In a robot's leg drive, three planet gears roll inside this fixed gear, which also joins two aluminium housings. Millimetres; z runs along the axis from the floor of the first housing's seat.
- Planets: 40 teeth, module 0.5, 20° pressure angle, centres on radius 15, z 0.3 to 4.3.
- Seats: bores of 54.44 in both housings, floors at z 0 and 5.6, rims at z 1 and 4.6.
- Four M2.5 screws clamp the stack at (±27.2, ±16.4).
- A 2 x 6 spring pin at (28.4, 0) enters notches in both housings and sets their angle.
- Reaction torque: 2.3 N m peak, both ways, greased.
- Both housings must end up on one axis.
- Needed: 120,000 a year.

Planets of 10 mm pitch radius on a 15 mm orbit need a ring of 25 mm pitch radius, which at module 0.5 is 100 teeth. Internal teeth at 120,000 a year suit pressing and sintering. The steel is then hardened, and the tooth spaces are 0.05 mm wider than nominal, for backlash.

Each planet pushes with 2.3 / 3 / 0.025 = 31 N. The rim behind the tooth roots is 1.6 mm thick at the spigots.

A flange 3.6 mm thick fills the space between the housings' rims, so the screws clamp solid metal. Ears of 3 mm radius surround the 2.7 mm screw holes. On each side a spigot of 54.4 mm is ground after hardening and has 0.04 mm of play in its seat. It ends 0.1 mm above the floor, so the flange always seats first. The pin's hole, on the flange's edge, is drawn at 2.05 mm. A solid dowel's press fit of 1.98 mm would be 0.02 mm under the least that a 2 mm spring pin should have. The hole may measure 2.0 to 2.1 mm after hardening; the pin's spring takes up that tolerance, so the hole needs no reaming.

CAD program (CadQuery, mm):

```python
"""Ring gear."""

import math
import cadquery as cq

SIDES = (1, -1)  # the signs of the screws' x and y
PIN_HOLE = 2.05  # for the 2 mm spring pin: 2.0 to 2.1 after hardening, not reamed
MODULE = 0.5
RING_TEETH = 100
BACKLASH = 0.05
GEAR_R = 27.2
RING_W = 5.6
RING_SPIGOT, RING_FLANGE, RING_DOWEL = (0.1, 1), 28.4, (2, 6)  # a spigot's end and its root, from the floor of its seat; the dowel stands on the flange's rim
TIES = [(s * 27.2, t * 16.4) for s in SIDES for t in SIDES]
TIE_EAR = 3
TIE_HOLE = 2.7


def sin(angle):
    return math.sin(math.radians(angle))


def cos(angle):
    return math.cos(math.radians(angle))


def polar(radius, angle, centre=(0, 0)):
    return (centre[0] + radius * cos(angle), centre[1] + radius * sin(angle))


def involute_gear(teeth, internal=False):
    """20 degree teeth, one of them on +X; for a ring, the hole whose lobes are its tooth spaces."""
    pitch = MODULE * teeth / 2
    base = pitch * cos(20)
    low, high = (pitch - MODULE, pitch + 1.25 * MODULE) if internal else (pitch - 1.25 * MODULE, pitch + MODULE)
    involute = lambda r: math.degrees(math.tan(a := math.acos(min(1, base / r))) - a)
    half = lambda r: 90 / teeth + math.degrees((BACKLASH if internal else -BACKLASH) / 2 / pitch) + involute(pitch) - involute(r)
    outline = cq.Workplane("XY").moveTo(*polar(low, -half(low)))
    for k in range(teeth):
        middle = 360 * k / teeth
        if k:
            outline = outline.lineTo(*polar(low, middle - half(low)))
        outline = (
            outline.threePointArc(polar(pitch, middle - half(pitch)), polar(high, middle - half(high)))
            .lineTo(*polar(high, middle + half(high)))
            .threePointArc(polar(pitch, middle + half(pitch)), polar(low, middle + half(low)))
        )
    return outline.close()


def make_ring_gear(spigot=GEAR_R, seat=PIN_HOLE):
    """The tie screws clamp its flange; a ground spigot on each side centres the next housing."""
    end, root = RING_SPIGOT
    width = RING_W - 2 * root
    plane = cq.Workplane("XY", origin=(0, 0, root))

    ring = plane.circle(RING_FLANGE).extrude(width)
    for x, y in TIES:
        ear = (
            plane.center(0.9 * x, 0.9 * y)
            .slot2D(0.2 * math.hypot(x, y) + 2 * TIE_EAR, 2 * TIE_EAR, math.degrees(math.atan2(y, x)))
            .extrude(width)
        )
        ring = ring.union(ear)
    ring = ring.union(plane.moveTo(RING_FLANGE, 0).circle(RING_DOWEL[0] + 0.1).extrude(width))
    ring = ring.cut(plane.pushPoints(TIES).circle(TIE_HOLE / 2).extrude(width))
    ring = ring.cut(plane.moveTo(RING_FLANGE, 0).circle(seat / 2).extrude(width))

    ring = ring.union(cq.Workplane("XY", origin=(0, 0, end)).circle(spigot).extrude(RING_W - 2 * end))
    return ring.cut(involute_gear(RING_TEETH, True).extrude(RING_W))


result = make_ring_gear()
```
